- Covers the top of a console and lets warm air out. Below it stand a workstation rated at 350 W (x ±215, y 165 to 605) and a 50 W monitor.
- Datum: x from mid-width, y back from the frame's front, heights from the frame's flat top.
- The frame is 750 deep. Welding may leave it 3 mm too wide or too narrow.
- Side panels: inner faces at x ±298.5. Their top flanges bend inward with a 1.5 mm inside radius and lie on the roof. M4 screws pass through both at x ±286, y 60, 375 and 690.
- Front panel: two tongues lie on the roof, with M4 screws at x ±230, y 27.5. It is set up to 1.5 mm forward or back.
- A rear cover's flange begins at y 756.
- A 1.1 kg cable connector is parked on top.
- An M5 earth stud on a base of 20 mm is welded underneath at x 200, y 560.
- 60 a year; wiped with alcohol and water.

Warm air has to leave, and the screws have to meet a frame that is not exact.

The roof is 1.5 mm DC01, laser cut and folded once; the earth stud is welded on, and the roof is then powder coated with stud and base masked. It is 590 mm wide and ends 3.5 mm short of each side panel. A width of 594 mm would just clear the radius inside the panels' bends, but only on a frame of true width. The panels' screw holes are round, so the panels follow the frame: if it is 3 mm too narrow, each comes 1.5 mm inward and its bend would overlap the wider roof's edge by 1.5 mm. At 590 mm the edge stays 0.5 mm clear of the bend even then, and 5.25 mm of sheet remain outside the screws' slots.

Six slots of 7.5 × 4.5 lie across the width. They give each screw 1.5 mm either way, which takes up the frame's 3 mm. The two slots for the front panel's tongues have the same size but run front to back, like those in the tongues themselves, in which that panel is adjusted.

Above the workstation are 120 air slots, 60 × 8, in five rows of 24. Together they open 120 × 466 mm² = 560 cm². Bars of 8 mm remain between neighbours in a row.

The rear edge turns down 20 mm. This stiffens it; the turned edge stands at y 753, just behind the frame and 3 mm before the rear cover.

CAD program (build123d, mm):

```python
"""Roof. The solid's origin is at mid-width and at the frame's mid-depth (y 375), on the roof's upper face, 1.5 over the frame's top.
ROOF_AT and the screws' places have y from the frame's front and heights from the floor."""

from build123d import *

UP = (0, 0, 1)
RIGHT = (1, 0, 0)
BACK = (0, 1, 0)
SIDES = (-1, 1)


def facing(way, origin=(0, 0, 0)):
    """A plane that looks along way; on an upright one, y points up."""
    return Plane(origin, x_dir=RIGHT if way[2] else (-way[1], way[0], 0), z_dir=way)


def at(x, y, z, way=UP):
    return Location(facing(way, (x, y, z)))


class Screws:
    """Like screws, each placed by the face under its head."""
    def __init__(self, standard, d, length, places):
        self.standard, self.d, self.length, self.places = standard, d, length, places


PAN_HEAD = "ISO7045"
TAPPING_D = 2.9
CLEARANCE = {2.5: 2.9, TAPPING_D: 3.4, 3: 3.4, 4: 4.5, 5: 5.5, 6: 6.6, 8: 9, 10: 11, 16: 17.5}
WIDTH, DEPTH, HEIGHT = 600, 750, 1850
HALF, MIDDLE = WIDTH / 2, DEPTH / 2
SKIN = 1.5  # covers
TUBE_W = 25
TUBE_H = 40
FRAME_OUT = HALF - SKIN
POST_X = FRAME_OUT - TUBE_W / 2
FRAME_TOP = HEIGHT - 2 * SKIN
FRONT_RAIL_Y = TUBE_H - TUBE_W / 2
SCATTER = 3  # the welded frame may be so much too wide or too narrow; what spans it has slots
ROOF_AT = Pos(0, MIDDLE, FRAME_TOP + SKIN)
ROOF_W = 590  # clears the bends of the side panels, which come inward with a narrow frame
ROOF_SLOT, ROOF_VENTS = (60, 8), (16, 70, 24, 5)  # air for workstation and monitor: pitches and numbers of the slots
ROOF_SCREWS = Screws(PAN_HEAD, 4, 12, [at(s * POST_X, MIDDLE + k * 315, HEIGHT) for s in SIDES for k in (-1, 0, 1)])
FRONT_SCREWS = Screws(PAN_HEAD, 4, 12, [at(s * 230, FRONT_RAIL_Y, HEIGHT) for s in SIDES])  # they keep the front from being lifted off


def fold(points, t, r=None):
    """Section of a folded sheet. The points follow one face, the metal lies to their left; r is the inside radius, t if left out."""
    r = r or t
    spots = [Vector(*p) for p in points]
    ways = [(b - a).normalized() for a, b in zip(spots, spots[1:])]
    lefts = [Vector(-w.Y, w.X) for w in ways]
    others = [p + (a + b) * (t / (1 + a.dot(b))) for p, a, b in zip(spots, [lefts[0], *lefts], [*lefts, lefts[-1]])]
    with BuildSketch() as section:
        with BuildLine():
            Polyline(*spots, *others[::-1], close=True)
        make_face()
        for spot, other, a, b in zip(spots[1:], others[1:], ways, ways[1:]):
            outer, inner = (spot, other) if a.cross(b).Z > 0 else (other, spot)
            fillet(section.vertices().sort_by_distance(inner)[0], r)
            fillet(section.vertices().sort_by_distance(outer)[0], r + t)
    return section.sketch


def slots(where, screws, along, play=SCATTER / 2):
    """Clearance slots in which each screw has that play both ways along a direction of the product."""
    wide = CLEARANCE[screws.d]
    planes = [Plane(where.inverse() * Location(Plane(place.position, along, place.z_axis.direction))) for place in screws.places]
    with BuildSketch(*planes) as outline:
        SlotOverall(wide + 2 * play, wide)
    extrude(outline.sketch, amount=-screws.length, mode=Mode.SUBTRACT)


with BuildPart() as roof:
    extrude(Plane.YZ * fold([(MIDDLE + 2 * SKIN, -20), (MIDDLE + 2 * SKIN, 0), (-MIDDLE, 0)], SKIN), amount=ROOF_W / 2, both=True)
    with BuildSketch(), GridLocations(*ROOF_VENTS):
        SlotOverall(*ROOF_SLOT, rotation=90)
    extrude(amount=-SKIN, mode=Mode.SUBTRACT)
    slots(ROOF_AT, ROOF_SCREWS, RIGHT)
    slots(ROOF_AT, FRONT_SCREWS, BACK)

result = roof.part
```
